Two tapered roller bearings, 120 x 180 x 38 mm, carry the elbow of a palletizing robot, and this part keeps their cones 200 mm apart while an end screw presses the stack together with about 130 kN. The distance sets the bearings' preload, so the fitter must be able to correct it to the measured bearings. It may touch a cone only within 132 mm diameter, since the roller cages stand out from the cones' faces and need 7 mm of room there to run free. Around it, the housing has a 164 mm bore for 12 mm in from each cup's shoulder, level with the cones' faces, and a wider hollow between. The 120 mm pin has only a 1 mm lead-in chamfer and goes in last, through parts that lie on their side. One per robot makes 30 a year.

It is a tube of 121 bore and 132 outside, 201 long. The ends bear over about 1800 mm² inside their chamfers: 130 kN / 1800 = 72 MPa, easy for S355. I turn it from hollow bar and grind both ends parallel, and the fitter grinds the length to the measured bearings.

The trouble is the pin. A plain tube would drop 16 mm in the 164 bore, and the pin's 1 mm chamfer would never find it. So two collars of 162 lie in the housing's bores and hold the tube within 1 mm of centre. With 0.5 mm of play round the pin and a chamfer in its bore, the pin then picks it up.

Each collar is 4 wide and starts 8 from the end, which keeps it clear of the cage and still inside the 12 mm land. Between the collars the tube is turned down to 132 again.

The tube has 1 mm of stock for the fitter, who can shorten it but not lengthen it. Each bearing may be 0.2 over its width and its cone 0.2 under, so a pair can ask for 200 + 2 x 0.4 = 200.8, and a tube of 200 would then be 0.8 short and preload the bearings too hard. At 201 there is still 0.2 to grind off for such a pair. The fitter takes the same off both ends; even at 199.6, the shortest that the bearings' widths can ask for, 7.3 is left beside the cages, and the collars still lie inside the 12 mm lands.

CAD program (CadQuery, mm):

```python
"""Elbow spacer."""

import cadquery as cq

LEAD = 1  # lead-in chamfers
# 32024: shoulder, spacer and cage are the catalogue's abutments and the room that leaves the cage free
BORE, WIDTH, SEAL, SHOULDER, SPACER, CAGE = 120, 38, 15, 164, 132, 7
INSET = SEAL + 2
ELBOW_EYE = (-155, 155)
SPACER_PLAY, SPACER_COLLAR = (1, 2), 4  # on the diameter: round the pin, and in the eye's shoulder
SPACER_STOCK = 1  # on the elbow spacer's length, for the fitter to grind; its collars start as much further in

# It takes the screw's pull past the rollers, and is ground to the length that sets their preload.
# Until the pin is in, its collars lie in the eye's shoulder and keep it within reach of the pin's lead-in.
length = ELBOW_EYE[1] - ELBOW_EYE[0] - 2 * (INSET + WIDTH) + SPACER_STOCK
r, cage = SPACER / 2, CAGE + SPACER_STOCK
bore, collar, waist = (BORE + SPACER_PLAY[0]) / 2, (SHOULDER - SPACER_PLAY[1]) / 2, cage + SPACER_COLLAR

collars = (
    cq.Workplane("XY", origin=(0, 0, cage))
    .circle(collar)
    .extrude(length - 2 * cage)
    .edges("%CIRCLE")
    .chamfer(0.5)
)

# the waist between the collars
groove = (
    cq.Workplane("XY", origin=(0, 0, waist))
    .circle(collar + 1)
    .circle(r)
    .extrude(length - 2 * waist)
)

result = (
    cq.Workplane("XY")
    .circle(r)
    .extrude(length)
    .union(collars)
    .cut(groove)
    .faces(">Z")
    .workplane(origin=(0, 0, length))
    .hole(2 * bore)
    .edges("%CIRCLE")
    .edges(cq.selectors.RadiusNthSelector(0))
    .chamfer(LEAD)
)
```
